- The centre piece of a small cardan joint, which turns a robot's gripper through a shaft that swings up to 30°.
- It joins two forks at right angles. Each fork has a flanged ball bearing in either eye: bore 4 mm, 4 mm wide, inner ring 5.9 mm across, with a 1 mm flange on the fork's inner face. The inner faces are 19 mm apart, so the bearings leave 17 mm between them.
- The bearings are pressed into the forks from inside. The centre piece goes in after them, between the rings, and must then be joined to all four from outside.
- It may touch only the inner rings, and has to keep both axes crossing in one point.
- Torque: 3 N m peak, reversing. When the shaft hits an end stop, up to 583 N along it as well.
- 300 a year; no greasing.

Because the bearings are in place first, the cross can't have fixed journals. It is a plain cross, 17 mm from end to end, that slides in between the inner rings. A 4 mm pin is then pressed through each ring into the cross.

The four holes are 3.98 mm, to grip the pins, and meet in the middle. Opposite holes lie in line, and both axes cross at the centre of a 7 mm cube.

The arms are 6.5 mm thick. Their ends are bevelled to a 5.7 mm face, smaller than the 5.9 mm inner ring, so nothing rubs on the shield or outer ring.

With the shaft upright, torque gives each bearing 3,000 / 21 = 143 N and an end stop 583 / 2 = 292 N, together 325 N. At the root of an arm, 7 mm away, that bends a 6.5 mm section with a 4 mm hole to about 100 MPa, which stainless 303 carries easily. The piece is milled from flat bar, one arm at a time.

The model, in FreeCAD:

```python
"""Cross."""

import FreeCAD as App
import Part
from FreeCAD import Vector

BREAK = 0.3  # lead-in of small holes
GRIP = 0.02  # a reamed hole that grips a dowel is so much smaller, one that takes it by hand so much larger
CROSS_SPAN, CROSS_CUBE, CROSS_ARM_D, CROSS_LAND = 17, 7, 6.5, (5.7, 0.4)
CROSS_PIN = (4, 10)


def half_section(*points):
    """The outline of a round piece, as (radius, z)."""
    corners = [Vector(r, 0, z) for r, z in points]
    return Part.Face(Part.makePolygon(corners + corners[:1]))


def turned(section):
    """The round piece of a half section, about Z."""
    return section.revolve(Vector(0, 0, 0), Vector(0, 0, 1), 360)


CROSS_AXES = [
    App.Placement(Vector(0, 0, 0), App.Rotation(Vector(0, 0, 1), a) * App.Rotation(Vector(0, 1, 0), 90))
    for a in (0, 90)
]

arm, land, tip = CROSS_ARM_D / 2, CROSS_LAND[0] / 2, CROSS_SPAN / 2
shoulder = tip - CROSS_LAND[1]
trunnion = turned(half_section(
    (0, -tip), (land, -tip), (arm, -shoulder), (arm, shoulder), (land, tip), (0, tip)))

# a hole right through, with a lead-in at each end
pin = (CROSS_PIN[0] - GRIP) / 2
hole = turned(half_section(
    (0, -tip), (pin + BREAK, -tip), (pin, BREAK - tip), (pin, tip - BREAK), (pin + BREAK, tip), (0, tip)))

cross = Part.makeBox(CROSS_CUBE, CROSS_CUBE, CROSS_CUBE,
                     Vector(-CROSS_CUBE / 2, -CROSS_CUBE / 2, -CROSS_CUBE / 2))
for axis in CROSS_AXES:
    cross = cross.fuse(trunnion.transformed(axis.toMatrix()))
cross = cross.removeSplitter()
for axis in CROSS_AXES:
    cross = cross.cut(hole.transformed(axis.toMatrix()))

result = cross
Part.show(result)
```
